- Covers the charging bay at a robot's arched rear (radius 775 mm) and frames what must be reached there.
- Datum: y from the middle, to the right as seen from behind the robot; z from the floor.
- Skirt behind it: opening y ±96, z 38 to 130; M4 fixing points at y ±117, z 49 and 103.
- Charging contacts, 46 × 40 mm, at y ±50, z 71; the dock's contacts need 7 mm all round.
- Charge socket, 26 mm wide, at (0, 62); key switch, 16 × 7, at (0, 88).
- Port unit, hung on this part by M4 screws at y ±58, z 119: two 15 mm eyes at y −34 and 0, a 15 × 7 socket at y 32, all at z 119. Six 4 mm screw heads at (−47, 122), (−22, 111), (−13, 122), (14, 111), (19, 119), (46, 119).
- Two reflector foils, 36 mm square, at y ±106, z 75.
- Hands touch its edges.
- 500 a year.

The foils and fixing points need plain surface beside the bay, so the panel is 270 mm wide. It runs from z 32 to 135, and laps the skirt's opening by 39 mm at the sides, 6 below and 5 above.

Everything else is holes, and they sit close: between one screw head's hole and the service socket only 2.5 mm of metal remains. A laser cuts that in 1.5 mm DC01 without a tool. The sheet is then rolled to the skirt's radius, with a 4 mm flat at each end, in which the rounding of the corners lies.

The contact windows are 60 × 54 mm, which gives the dock its 7 mm. Between them 40 mm is left, enough for a 28 mm hole round the charge socket with 6 mm on each side. Eyes, service socket, key switch and screw heads get 0.5 mm all round.

Six 4.5 mm holes take the M4 screws: four into the skirt's fixing points, two for the port unit. The outline and all openings but these six have their edges broken by 0.3 mm for the hand, before powder coating. A hand meets the panel's four outer corners too. Square ones would stay pointed even with their edges broken, so the laser rounds them to 3 mm, and the broken edge runs on round them.

CAD program (build123d, mm):

```python
"""Rear panel, drawn in its place with the outside facing +x; x runs backward from the robot's middle."""

import math
from build123d import *

HALF_L, HALF_W, END_R, CORNER_R = 400, 317, 780, 75  # the robot's outline; its skirt stands 5 inside it
SKIRT_INSET = 5
SKIRT_T = 1.5
SKIRT_L, SKIRT_W, SKIRT_R, SKIRT_CORNER = (size - SKIRT_INSET for size in (HALF_L, HALF_W, END_R, CORNER_R))
LAND = 4  # flat at each end of the rolled arc, longer than the corners' radius
BUMPER_Z = 49
BRACKET_Y = 117
PANEL_HALF, PANEL_Z, PANEL_SCREW_Z = 135, (32, 135), 103
PANEL_CORNER_R = 3  # for the hand, cut by the laser
CONTACT_Y = 50
CONTACT_Z = 71
POCKET_W = 60
POCKET_H = 54
POCKET_R = 5.5
SOCKET_Z = 62
SOCKET_COLLAR_D = 26
RELEASE_Z = 88
RELEASE_FACE = (16, 7)
PORT_Z, PORT_SCREW_Y, PORT_EYES_Y, PORT_EYE_D, PORT_USB_Y = 119, 58, (-34, 0), 15, 32
PORT_HEADS, PORT_HEAD_D = [(-47, 122), (-22, 111), (-13, 122), (14, 111), (19, 119), (46, 119)], 4  # the screws of the ports, y and z
CLEAR = {3: 3.4, 4: 4.5, 5: 5.5, 6: 6.6, 8: 9, 10: 11, 12: 13.5}
EDGE_BREAK = 0.3  # on cut edges that a hand meets: brushed in the flat, before rolling
ARC_X = SKIRT_L - SKIRT_R  # centre of the skirt's end arc


def polar(r, angle):
    return r * math.cos(math.radians(angle)), r * math.sin(math.radians(angle))


def facing(point, way, x_dir=None):
    return Plane(point, x_dir=x_dir, z_dir=way).location


def strip(start, heading, steps, left, right):
    """The face between two offsets of a line that runs from start; a step is a length, or (radius, angle to the left)."""
    here, sides = Vector(*start), ([], [])
    across = lambda angle: Vector(*polar(1, angle + 90))
    for step in steps:
        if isinstance(step, tuple):
            radius = math.copysign(*step)
            centre = here + across(heading) * radius
            for side, offset in zip(sides, (left, right)):
                side.append(Edge.make_three_point_arc(*(centre + across(heading + step[1] * f) * (offset - radius) for f in (0, 0.5, 1))))
            heading += step[1]
            here = centre - across(heading) * radius
        else:
            there = here + Vector(*polar(step, heading))
            for side, offset in zip(sides, (left, right)):
                side.append(Edge.make_line(here + across(heading) * offset, there + across(heading) * offset))
            here = there
    ends = [Edge.make_line(sides[0][k] @ t, sides[1][k] @ t) for k, t in ((0, 0), (-1, 1))]
    face = Face(Wire([ends[0], *sides[0], ends[1], *sides[1][::-1]]))
    return face if face.normal_at().Z > 0 else -face


def on_end(y, z, out=0):
    """A place on the skirt's arched end: z points outward, y up."""
    angle = math.degrees(math.asin(y / SKIRT_R))
    x, y = polar(SKIRT_R + out, angle)
    return facing((ARC_X + x, y, z), polar(1, angle), polar(1, angle + 90))


def pierce(places, shape):
    """Cuts a flat shape through a skirt or panel, square to it."""
    for place in places:
        extrude(place * shape, 5, both=True, mode=Mode.SUBTRACT)


def break_edges(sheet, t, size, which=Select.ALL):
    """Chamfers the cut edges, on both faces, of the sheet that is being built."""
    normals = {}
    for face in sheet.faces():
        for edge in face.edges():
            normals.setdefault(edge, []).append(face.normal_at(edge @ 0.5))
    square_edges = [edge for edge in sheet.edges(which).sort_by(SortBy.LENGTH, reverse=True) if normals[edge][0].dot(normals[edge][-1]) < 0.9]
    if size:
        chamfer([edge for edge in square_edges if not math.isclose(edge.length, t, rel_tol=0.05)], size)


def disc(d):
    return Face(Wire.make_circle(d / 2))


def oblong(w, h, r):
    with BuildSketch() as sketch:
        RectangleRounded(w, h, r)
    return sketch.face()


BRACKET_SPOTS = [on_end(y, BUMPER_Z) for y in (BRACKET_Y, -BRACKET_Y)]
PANEL_NUTS = [on_end(y, PANEL_SCREW_Z) for y in (BRACKET_Y, -BRACKET_Y)]
PORT_SCREWS = [on_end(y, PORT_Z) for y in (PORT_SCREW_Y, -PORT_SCREW_Y)]


def end_band(y0, y1, inner, outer, land=LAND):
    """A band on the skirt's arched end from y0 to y1, with a short flat at each end."""
    a, b = (math.degrees(math.asin(y / SKIRT_R)) for y in (y0 + land, y1 - land))
    start = Vector(ARC_X, 0) + Vector(*polar(SKIRT_R, a)) - Vector(*polar(land, a + 90))
    return strip((start.X, start.Y), a + 90, [land, (SKIRT_R, b - a), land], -inner, -outer)


edge = EDGE_BREAK

with BuildPart() as panel:
    extrude(Pos(0, 0, PANEL_Z[0]) * end_band(-PANEL_HALF, PANEL_HALF, 0, SKIRT_T), PANEL_Z[1] - PANEL_Z[0])
    fillet(panel.edges().group_by(SortBy.LENGTH)[0], PANEL_CORNER_R)  # the shortest edges run through the sheet at its corners
    pierce([on_end(y, CONTACT_Z) for y in (CONTACT_Y, -CONTACT_Y)], oblong(POCKET_W, POCKET_H, POCKET_R))
    pierce([on_end(0, SOCKET_Z)], disc(SOCKET_COLLAR_D + 2))
    pierce([on_end(y, PORT_Z) for y in PORT_EYES_Y], disc(PORT_EYE_D + 1))
    pierce([on_end(PORT_USB_Y, PORT_Z)], oblong(16, 8, 1.5))
    pierce([on_end(*spot) for spot in PORT_HEADS], disc(PORT_HEAD_D + 1))
    pierce([on_end(0, RELEASE_Z)], oblong(*(size + 1 for size in RELEASE_FACE), 3))
    break_edges(panel, SKIRT_T, edge)
    pierce(PANEL_NUTS + BRACKET_SPOTS + PORT_SCREWS, disc(CLEAR[4]))

result = panel.part
```
